A spring-loaded screwdriver rides up and down on a guide block. This piece joins the block to the plate that carries the driver.

Datum: height 0 on top of the driver plate, x = 0 on the rail, depth measured forward from the guide block's face.

- **Guide block:** 20 wide, centred at height 72.5. M3 threads 3 mm deep at x ±7.5, heights 64.5 and 80.5.
- **Driver plate:** M4 screws at x ±18 and 3 mm dowels at x ±25.5 from below, all at depth 4.
- **Nozzle carrier:** 24 wide, in the same depth. It tops out at height 36, with two M3 button heads standing 1.65 mm higher at x ±8, and your piece must stop it after a 15 mm rise.
- **Fixed bar:** underside at height 113. Your piece must meet it after rising 15 mm.
- **Head cover:** its inside is at depth 9.

The bit pushes up with 43 N at depth 32 and twists with 0.95 N m. Make 300 a year.

The driver must straddle the nozzle carrier in the same shallow space, so the piece is a fork milled from 6061, 8 mm thick. That leaves 1 mm to the cover.

It is 58 mm wide. Two 16 mm legs leave a gap of 26 mm, 1 mm clear at each side of the carrier. A tab between them, 8 mm wide to land between the carrier's screw heads, ends at height 51 and stops the carrier after 15 mm. The top edge at 98 meets the fixed bar after the same travel, so both floats end on metal and not on the guide's end caps.

The push bends the legs with 43 x 28 = 1,200 N mm, under 4 MPa even across the screw holes, and the twist adds at most 950 / 42 x 55 / 171 = 7 MPa. Alignment matters more than strength: a 2 mm lip left standing at the back bears on the guide block's edge and sets the fork upright.

The M3 heads sink 2.7 mm to clear the cover. The remaining 5.3 mm lets an 8 mm screw use 2.7 of the block's 3 mm thread.

The model, in CadQuery:

```python
"""Driver yoke. It straddles the nozzle holder, whose float ends on the tab between its legs; z = 0 on its block, and y = -144 on top of the driver plate."""

import cadquery as cq

PITCH = {3: 0.5, 4: 0.7, 5: 0.8, 6: 1.0, 8: 1.25}  # ISO coarse threads
CLEAR = {3: 3.4, 4: 4.5, 5: 5.5, 6: 6.6, 8: 9.0}
SINK = {3: 6.0, 4: 7.5, 5: 9.0}  # counterbores for cap screws
LEAD_IN = 0.5


def grid(xs, ys):
    return [(x, y) for x in xs for y in ys]


def pair(v, middle=0):
    return (middle - v, middle + v)


MGN9 = dict(w=9, h=6.5, pitch=20, under=3, block=(40, 20, 10), gap=2, holes=grid(pair(8), pair(7.5)), thread=3)  # the long block, H
BEAM_Z = 633
SLIDE_HALF = 29
LIP_W, LIP_H = 2, 2  # a milled lip lies against the datum edge of each guide block
FLOAT = 15
FLOAT_BLOCKS = (501.5, 561.5)
ARM_T = 8
ARM_SINK = 2.7
SPRING_BAR_Z = (602, 614)
DRIVER_Z = 489
YOKE_X = pair(18)
YOKE_DOWELS = pair(25.5)
HOLDER_Z = (391, 522)
HOLDER_HALF = 12
LUG_T = 3


def mirrored(*half):
    """An outline from its right half."""
    return [*half, *[(-x, y) for x, y in half[::-1]]]


def bore(wp, d, depth):
    """A fitted hole with its lead-in."""
    return wp.cskHole(d, d + 2 * LEAD_IN, 90, depth=depth)


def tap(wp, size, depth):
    """A blind thread, drilled three pitches deeper."""
    return wp.cboreHole(size - PITCH[size], size, depth, depth=depth + 3 * PITCH[size])


def up(points):
    return [(x, z - BEAM_Z) for x, z in points]


def float_screws(k):
    return [(x, FLOAT_BLOCKS[k] + dz) for dz, x in MGN9["holes"]]


def lip(width, low, high):
    """On the back of an upright plate, left of a guide block."""
    return (
        cq.Workplane("XY")
        .box(LIP_W, high - low, LIP_H, centered=False)
        .translate((-width / 2 - LIP_W, low - BEAM_Z, -LIP_H))
    )


LUG_Z = HOLDER_Z[1] + LUG_T

foot, tab, top = [z - BEAM_Z for z in (DRIVER_Z, LUG_Z + FLOAT, SPRING_BAR_Z[0] - FLOAT)]
leg = HOLDER_HALF + 1

part = (
    cq.Workplane("XY")
    .polyline(mirrored((4, tab), (4, tab + 4), (leg, tab + 4), (leg, foot), (SLIDE_HALF, foot), (SLIDE_HALF, top)))
    .close()
    .extrude(ARM_T)
)
part = part.edges("|Z and >>Y[-2]").fillet(3.5)
part = part.edges("|Z and >Y").fillet(4)
part = part.union(lip(MGN9["block"][1], *pair(15, FLOAT_BLOCKS[1])))

front = cq.Workplane("XY", origin=(0, 0, ARM_T))
part = part.copyWorkplane(front).pushPoints(up(float_screws(1))).cboreHole(CLEAR[3], SINK[3], ARM_SINK)

feet = cq.Workplane("XZ", origin=(0, foot, ARM_T / 2))
part = tap(part.copyWorkplane(feet).pushPoints([(x, 0) for x in YOKE_X]), 4, 10)
part = bore(part.copyWorkplane(feet).pushPoints([(x, 0) for x in YOKE_DOWELS]), 3, 9)

result = part
```
